Two 3 mm decks in a mobile shop robot must stand 80 mm apart, parallel, with a laser scanner between them. We need the supports, four per robot and 200 a year.

They stand at (±90, 68) and (±140, -108) mm from the robot's centre. Both decks have 6.6 mm holes there, and M6 x 16 button screws come through from the outside.

The upper deck carries the computer, the frame, the shelves and their stock, about 25 kg in all. A shopper may also push the top of the shelves, 854 mm above the upper deck, with up to 60 N. Together that puts about 210 N of compression on one support, or 90 N of pull, with 15 N sideways. The inside of the robot is dry. A deck must come off again for service without anyone holding a loose nut.

A round pillar with a thread in each end needs no nuts, and either deck comes off alone. It is turned from 16 mm aluminium 6061 bar, faced to 80 mm and tapped M6 at both ends. Facing sets the length, so all four match and the decks lie parallel.

The load doesn't set the diameter. At the thread, 210 N on 173 mm² is 1.2 MPa, and 15 N sideways over 80 mm adds about 3 MPa. What matters is a broad shoulder around the deck's 6.6 mm hole: 16 mm leaves a ring more than 4 mm wide to bear on, and 5 mm of wall around the thread.

The threads are 15 mm deep. An M6 x 16 screw through a 3 mm deck enters 13 mm, about twice its diameter, which suits aluminium, and it never bottoms. The two tapped holes leave some 40 mm of solid bar between them. A 0.4 mm chamfer keeps burrs off the seats.

The model, in CadQuery:

```python
"""Gap pillar."""

import cadquery as cq

PITCH = {3: 0.5, 4: 0.7, 5: 0.8, 6: 1, 8: 1.25}
PILLAR_D = 16
GAP_PILLAR = 80
PILLAR_THREAD = 15


def turned(*points):
    """The outline (radius, z) turned about z."""
    return cq.Workplane("XZ").polyline(points).close().revolve(360, (0, 0, 0), (0, 1, 0))


def tapped(d, depth):
    """The room of a blind thread under z = 0, with the tap drill's run-out and point."""
    core, end = (d - PITCH[d]) / 2, depth + 4 * PITCH[d]
    return turned((0, 0), (0, -end - 0.6 * core), (core, -end), (core, -depth), (d / 2, -depth), (d / 2, 0))


d = PILLAR_D
length = GAP_PILLAR
thread = tapped(6, PILLAR_THREAD)

result = (
    cq.Workplane("XY")
    .circle(d / 2)
    .extrude(length)
    .edges("%CIRCLE")
    .chamfer(0.4)
    .cut(thread.translate((0, 0, length)))
    .cut(thread.rotate((0, 0, 0), (1, 0, 0), 180))
)
```
